- Carries the drive from a belt pulley to a hollow reducer in a robot's elbow, with cables passing through its middle.
- Datum: the end face of the reducer's input sleeve; distances run rearward. The sleeve is Ø53 outside, with six M4 threads, 8 deep, on Ø45.
- Ball bearing 35 × 47 × 7, from 323.5 to 330.5 mm.
- Pulley with a 35 mm bore, from 331.5 to 361.5 mm; its M5 set screw presses at 339 mm.
- A fixed tube with a 40 mm bore surrounds the part from 143 to 323 mm.
- Inside runs a cable liner of Ø28, turning separately.
- The part is pushed in from the reducer's end, through the tube; bearing and pulley follow from the rear.
- Peak torque 6.4 N m, reversing; up to 2,500 rpm; dry.
- 200 a year.

Two tubes leave a narrow ring for this part: over Ø28 and under Ø40. It is turned from C45 with a 30 mm bore and a 37 mm outside, which leaves 1 mm to the liner and 1.5 mm to the fixed tube. Torsion is no issue: at the 35 mm end the peak gives about 1.7 MPa.

Because it goes in from the front, every step gets smaller toward the rear. The 37 mm body ends in a shoulder for the bearing, whose edge is broken by 0.2 mm at most. A 36.5 mm body with the 0.5 mm chamfer of the other edges would be too low: it leaves a flat 0.25 mm wide, and the bearing's own rounded corner takes up 0.3 mm or more, so the ring would have no face to seat on. At 37 mm the flat is 0.8 mm wide, and even a corner of 0.6 mm, the most that such a bearing may have, leaves the ring 0.2 mm of face. The seat is 35.01 mm for a press fit, and the pulley's seat 34.97 mm so that the pulley slides on. A flat, 14 mm long, under the set screw keeps its burr off the pulley's bore.

At the front a Ø60 flange takes six M4 screws. Its recess, 53.04 mm wide and 2.5 deep, centres on the reducer's sleeve, so the screws only clamp.

The model, in FreeCAD:

```python
"""J4 shaft. Its front face is at z = 0, and z runs rearward; the brief's datum is the recess's floor, at z = 2.5."""

import math
import FreeCAD as App
import Part
from FreeCAD import Vector

X = Vector(1, 0, 0)
Z = Vector(0, 0, 1)
CLEAR = {3: 3.4, 4: 4.5, 5: 5.5, 6: 6.6, 8: 9, 10: 11, 12: 13.5, 16: 17.5}
STOCK = 3  # on cast faces that are machined
LEAD_IN = 0.5
PLAY = 0.04  # on the diameter of a made spigot in its bore


def polar(radius, angle):
    return radius * math.cos(math.radians(angle)), radius * math.sin(math.radians(angle))


def ring(pcd, count, start=0):
    return [polar(pcd / 2, start + 360 * k / count) for k in range(count)]


def revolved(points):
    profile = [Vector(r, 0, z) for r, z in points]
    return Part.Face(Part.makePolygon(profile + profile[:1])).revolve(Vector(0, 0, 0), Z, 360)


J4_GEAR_DEPTH = 32.5  # of the body under the flange
J4_GEAR_CORE = 54  # room for the input
J4_SEAT, ELBOW_BACK, BULKHEAD = 150, -255, (-220, -208)

J4_INPUT_END = J4_SEAT - J4_GEAR_DEPTH - 7
J4_SHAFT_BOLTS = ring(45, 6)
J4_SHAFT_LENGTH = J4_INPUT_END + 2.5 - ELBOW_BACK - 3
SHOULDER_BREAK = 0.2  # at most, so that the bearing's ring has a face to seat on

FLANGE_R, FLANGE_END = 60 / 2, 8.5
BODY_R, BODY_END = 37 / 2, J4_INPUT_END + 2.5 - BULKHEAD[0] - 7
BEARING_R, BEARING_END = 35.01 / 2, J4_INPUT_END + 2.5 - BULKHEAD[0]
TAIL_R = 34.97 / 2
RECESS_R, RECESS_END = (J4_GEAR_CORE - 1 + PLAY) / 2, 2.5
BORE_R = 30 / 2

outside = [
    (FLANGE_R - LEAD_IN, 0),
    (FLANGE_R, LEAD_IN),
    (FLANGE_R, FLANGE_END - LEAD_IN),
    (FLANGE_R - LEAD_IN, FLANGE_END),
    (BODY_R, FLANGE_END),
    (BODY_R, BODY_END - SHOULDER_BREAK),
    (BODY_R - SHOULDER_BREAK, BODY_END),
    (BEARING_R, BODY_END),
    (BEARING_R, BEARING_END),
    (TAIL_R, BEARING_END),
    (TAIL_R, J4_SHAFT_LENGTH - LEAD_IN),
    (TAIL_R - LEAD_IN, J4_SHAFT_LENGTH),
]
inside = [
    (RECESS_R + LEAD_IN, 0),
    (RECESS_R, LEAD_IN),
    (RECESS_R, RECESS_END),
    (BORE_R + LEAD_IN, RECESS_END),
    (BORE_R, RECESS_END + LEAD_IN),
    (BORE_R, J4_SHAFT_LENGTH - LEAD_IN),
    (BORE_R + LEAD_IN, J4_SHAFT_LENGTH),
]
shaft = revolved(outside + inside[::-1])

holes = [Part.makeCylinder(CLEAR[4] / 2, 7, Vector(x, y, FLANGE_END), -Z) for x, y in J4_SHAFT_BOLTS]
shaft = shaft.cut(holes)

FLAT_R, FLAT_Z = 17, BEARING_END + 9
SHAFT_FLAT = Part.makeBox(2 * STOCK, 30, 14, Vector(FLAT_R, -30 / 2, FLAT_Z - 14 / 2))  # for the pulley's set screw
shaft = shaft.cut(SHAFT_FLAT)

result = shaft
Part.show(result)
```
